Frame of a 70 mm servo motor. The shaft axis is y, rearward from the motor's mounting face; x is sideways, z up.

- Front flange: joint at y 27, spigot 61.97 x 6; M4 at (x 28.9, z 20.2) and its three quarter turns; 3 mm dowel at (18, 29.2).
- Stator: 62.09 diameter, y 46 to 88, tight up to 120 °C; notch on top 3.2 wide, floor 29.6 from the axis. Live terminals behind it, wrapped in insulating tape: 59.2 diameter over the tape, to y 104.
- Bearing shield: 39.97 register, seat at y 132, M4 at top, bottom and both sides of a 50 circle; 180 N radial.
- Rear cover: joint at y 166, same spigot and positions, M3.
- Drive: seat at z 35; M4 at x ±25, y 54 and 137; dowels at x ±25, y 85. Lead openings 20 x 12 at (0, 117), 26 x 14 at (-2, 150).
- M5 mounting screws at the corners, on an 82 circle, go in from behind.
- Width up to 70. Torque 3.5 N m. 6,000 a year.

Stator, bearing shield and drive all locate on this piece, so the bores must share one axis. At 6,000 a year a die casting in A380 pays.

Cores from both ends, with 0.75° of draft, meet at a ledge from y 125 to 132. The ledge is a ring on four spokes, which hold the shield's M4 threads. The stator seat and the 40 mm register are bored in one chucking.

The 62 mm seat gives the stator 0.09 of nominal shrink. Some 0.06 is lost over 100 K: tight at nominal sizes, but with the widest H7 bore, 62.030, only the pin would hold. The seat is therefore bored to H6, 62.019 at most, which keeps about 0.01 of shrink at 120 °C. A 0.9 shoulder stops the stator at y 88, and a 3 mm pin at y 56 enters its notch. Behind it the bore is opened to 60.2, which leaves 0.5 round the taped terminals; the tape insulates them, not the gap.

The wall round the seat is at least 3.7 on the flanks, and 2.8 under the hollowed top. The upper corners are relieved for the mounting screws up to y 48, where the drive's deck begins.

The part in CadQuery (millimetres):

```python
"""Motor housing."""

import math
import cadquery as cq

FLANGE = 70
LEAD = 0.5  # lead-in chamfer of bores, spigots and shaft ends
DRAFT_OUT, DRAFT_IN = 1.5, 2
RIDGE_R = 10
FLANK_X, FLANK_Z, LOBE_R = 32, 23.5, 1
RELIEF, RELIEF_R = 23.9, 3
SEAM_Y, SHOULDER_Y, HOUSING_END = 27, 48, 166
LOBE = (28.9, 20.2)  # the housing screws stand in from the drafted cast skin of the flange
SCREW_SPOTS = [(LOBE[0], LOBE[1]), (-LOBE[1], LOBE[0]), (-LOBE[0], -LOBE[1]), (LOBE[1], -LOBE[0])]
DOWEL_SPOT = (18, 29.2)
DOWEL_D = 3
DOWEL_SEAT = 5
PITCH = {3: 0.5, 4: 0.7}
M4_THREAD, M4_DRILL = 9, 10.5  # blind holes: length of thread, depth of drill
M3_THREAD, M3_DRILL = 7.5, 9
BORE_D = 62  # the stator seat is bored to H6, 62.019 at most, to stay tight at 120 C
SPIGOT_L = 6
SHEET = 0.5
SHEETS = 84
STACK, STACK_Y = SHEET * SHEETS, 46
STACK_END = STACK_Y + STACK
CLOCK_Y = 56
CLOCK_TIP = 29.8
WALL_H = 9
RISER = (2, 2)
RING_Y = STACK_END + WALL_H + RISER[1]
TAPE_LAP = 5
CORE_DRAFT, CAST_BORE = 0.75, 61.2  # as cast, at both mouths
WINDING_D, WINDING_END = 60.2, RING_Y + TAPE_LAP + 1  # bored out round the terminals
LEDGE_Y, LEDGE_END, REGISTER_D = 125, 132, 40
LEDGE_RING, SPOKE_W = 47, 14  # the ledge is a ring on four spokes
SHIELD_CIRCLE = 50
DECK_Z, TRAY_Z, FRAME_W = FLANGE / 2, 33.8, 3.6
WINDOWS = [(0, 117, 20, 12), (-2, 150, 26, 14)]  # motor leads, socket leads: x, y, wide, long
WINDOW_R = 3
BOX_SCREW_X = 25
BOX_SCREWS = [(side * BOX_SCREW_X, y) for y in (54, 137) for side in (-1, 1)]  # all clear of the boards, so that the drive comes off whole
BOX_DOWELS = [(side * BOX_SCREW_X, 85) for side in (-1, 1)]
WEB_W = 7.4


def tan(degrees):
    return math.tan(math.radians(degrees))


def turned(point, degrees):
    """A point (x, y, ...) turned about the origin; a corner radius after it stays."""
    c, s = math.cos(math.radians(degrees)), math.sin(math.radians(degrees))
    return (point[0] * c - point[1] * s, point[0] * s + point[1] * c, *point[2:])


def across(y):
    """The plane square to the shaft at y; its own x and y are the motor's x and z, and it faces forward."""
    return cq.Workplane("XZ", origin=(0, y, 0))


def level(z):
    return cq.Workplane("XY", origin=(0, 0, z))


def mirrored(right):
    """A whole outline from its right half."""
    return right + [(-p[0], *p[1:]) for p in reversed(right)]


def oblong(half, y0, y1, radius):
    return mirrored([(half, y0, radius), (half, y1, radius)])


def bend(before, corner, after, radius):
    """Start, middle and end of the arc that rounds a corner."""
    at = cq.Vector(corner)
    back, on = (cq.Vector(before) - at).normalized(), (cq.Vector(after) - at).normalized()
    half = back.getAngle(on) / 2
    reach = radius / math.tan(half)
    return at + back * reach, at + (back + on).normalized() * (radius / math.sin(half) - radius), at + on * reach


def outline(corners, plane):
    """A closed wire on the plane from corners (x, y, radius), counter-clockwise."""
    bends = [bend(before[:2], corner[:2], after[:2], corner[2])
             for before, corner, after in zip(corners[-1:] + corners[:-1], corners, corners[1:] + corners[:1])]
    last = bends[-1][2]
    path = plane.moveTo(last.x, last.y)
    for start, middle, end in bends:
        path = path.lineTo(start.x, start.y)
        if (end - start).Length > 1e-6:
            path = path.threePointArc(middle, end)
    return path.close()


def drafted(corners, plane, length, draft=0):
    """A prism on an outline, along the plane's normal (or against it), that narrows by the draft angle."""
    return outline(corners, plane).extrude(length, taper=draft)


def about_shaft(profile):
    """A solid of revolution about y, from points (diameter, y)."""
    return cq.Workplane("XY").polyline([(d / 2, y) for d, y in profile]).close().revolve(360, (0, 0, 0), (0, 1, 0))


def blind_hole(diameter, depth, tap_depth=0):
    """A drilled hole from z = 0 downward, with the drill's point; a thread is drawn at its major diameter."""
    drill = diameter - PITCH[diameter] if tap_depth else diameter
    thread = [(diameter / 2, 0), (diameter / 2, -tap_depth), (drill / 2, -tap_depth)] if tap_depth else [(drill / 2, 0)]
    profile = [(0, 0), *thread, (drill / 2, -depth), (0, -depth - drill / 2 * tan(20))]
    return cq.Workplane("XZ").polyline(profile).close().revolve(360, (0, 0, 0), (0, 1, 0))


def on_face(y, spots, facing):
    """Places on an end face at y; facing is -1 on a front face and 1 on a rear one."""
    return [cq.Location((x, y, z), (1, 0, 0), -90 * facing) for x, z in spots]


def on_deck(spots):
    return [cq.Location((x, y, DECK_Z)) for x, y in spots]


def copies(tool, places):
    return cq.Workplane(obj=cq.Compound.makeCompound([tool.val().moved(place) for place in places]))


QUARTER = [(FLANGE / 2, 0, RIDGE_R), (FLANK_X, FLANK_Z, LOBE_R), (RELIEF, RELIEF, RELIEF_R), (FLANK_Z, FLANK_X, LOBE_R)]
BARREL = [turned(p, 90 * k) for k in range(4) for p in QUARTER]
DECK_HALF = FLANK_X - (DECK_Z - FLANK_Z) * tan(DRAFT_OUT)
DECK_Y = SHOULDER_Y + (DECK_Z - FLANK_Z) * tan(DRAFT_OUT)


def tray_outline(inset=0):
    """Inside of the housing's top frame, round the webs of the box screws and dowels."""
    wall, boss = DECK_HALF - FRAME_W - inset, BOX_SCREW_X - WEB_W / 2 - inset
    half, front = WEB_W / 2 + inset, BOX_SCREWS[0][1]
    right = [(boss, DECK_Y + FRAME_W + inset, 2), (boss, front + half, 3.5), (wall, front + half, 2)]
    for y in (BOX_DOWELS[0][1], BOX_SCREWS[2][1]):
        right += [(wall, y - half, 2), (boss, y - half, 3.5), (boss, y + half, 3.5), (wall, y + half, 2)]
    return mirrored(right + [(wall, HOUSING_END - FRAME_W - inset, 2)])


def window_outline(window):
    x, y, wide, long = window
    return [(x + px, py, r) for px, py, r in oblong(wide / 2, y - long / 2, y + long / 2, WINDOW_R)]


def housing_body():
    """The outside with its top frame and windows."""
    low = FLANK_Z - 2
    foot = (FLANK_Z - low) * tan(DRAFT_OUT)
    tray = tray_outline(-tan(DRAFT_IN))
    frame = (
        drafted(oblong(FLANK_X + foot, SHOULDER_Y - foot, HOUSING_END + 5, 0), level(low), DECK_Z - low, DRAFT_OUT)
        .cut(drafted(tray, level(DECK_Z + 1), low - DECK_Z, DRAFT_IN))
        .intersect(across(SEAM_Y).rect(2 * FLANGE, 2 * FLANGE).extrude(SEAM_Y - HOUSING_END))
    )
    body = (
        drafted(BARREL, across(SEAM_Y), SEAM_Y - HOUSING_END)
        .union(frame)
        .cut(drafted(tray, level(DECK_Z + 1), TRAY_Z - DECK_Z - 1, DRAFT_IN))
    )
    for window in WINDOWS:
        body = body.cut(drafted(window_outline(window), level(DECK_Z), low - DECK_Z, 3))
    return body


def cast_bore(y):
    """Diameter of the housing's cored bore at y: it narrows from both mouths toward the ledge."""
    return CAST_BORE - 2 * tan(CORE_DRAFT) * (y - SEAM_Y if y <= LEDGE_Y else HOUSING_END - y)


def ledge_windows():
    """The four cored gaps between the spokes; they narrow rearward."""
    start, end = LEDGE_Y, LEDGE_END + 1
    lean = (end - start) * tan(DRAFT_IN)
    gaps = about_shaft([(LEDGE_RING - 2 * lean, start), (cast_bore(start), start), (cast_bore(start) - 2 * lean, end), (LEDGE_RING, end)])
    for angle in (0, 90):
        spoke = [turned(p, angle) for p in oblong(SPOKE_W / 2 + lean, -FLANGE / 2, FLANGE / 2, 0)]
        gaps = gaps.cut(drafted(spoke, across(end), end - start, DRAFT_IN))
    return gaps


seat = HOUSING_END - SPIGOT_L - LEAD
bore = about_shaft([(0, SEAM_Y), (BORE_D + LEAD, SEAM_Y), (BORE_D, SEAM_Y + 2 * LEAD), (BORE_D, STACK_END), (WINDING_D, STACK_END),
                    (WINDING_D, WINDING_END), (cast_bore(WINDING_END), WINDING_END),
                    (cast_bore(LEDGE_Y), LEDGE_Y), (REGISTER_D, LEDGE_Y), (REGISTER_D, LEDGE_END), (cast_bore(LEDGE_END), LEDGE_END),
                    (cast_bore(seat), seat), (BORE_D, seat), (BORE_D, HOUSING_END - 2 * LEAD), (BORE_D + LEAD, HOUSING_END), (0, HOUSING_END)])
m4_places = on_face(SEAM_Y, SCREW_SPOTS, -1) + on_deck(BOX_SCREWS)
m3_places = on_face(HOUSING_END, SCREW_SPOTS, 1)
dowel_places = on_face(SEAM_Y, [DOWEL_SPOT], -1) + on_face(HOUSING_END, [DOWEL_SPOT], 1) + on_deck(BOX_DOWELS)

housing = (
    housing_body()
    .cut(bore)
    .cut(ledge_windows())
    .cut(copies(blind_hole(4, M4_DRILL, M4_THREAD), m4_places))
    .cut(copies(blind_hole(3, M3_DRILL, M3_THREAD), m3_places))
    .cut(copies(blind_hole(DOWEL_D, DOWEL_SEAT + 1), dowel_places))
    .cut(across(LEDGE_END).polarArray(SHIELD_CIRCLE / 2, 0, 360, 4).circle(4 / 2).extrude(LEDGE_END - LEDGE_Y))
    .cut(level(TRAY_Z).center(0, CLOCK_Y).circle(DOWEL_D / 2).extrude(CLOCK_TIP - TRAY_Z))
)

result = housing
```
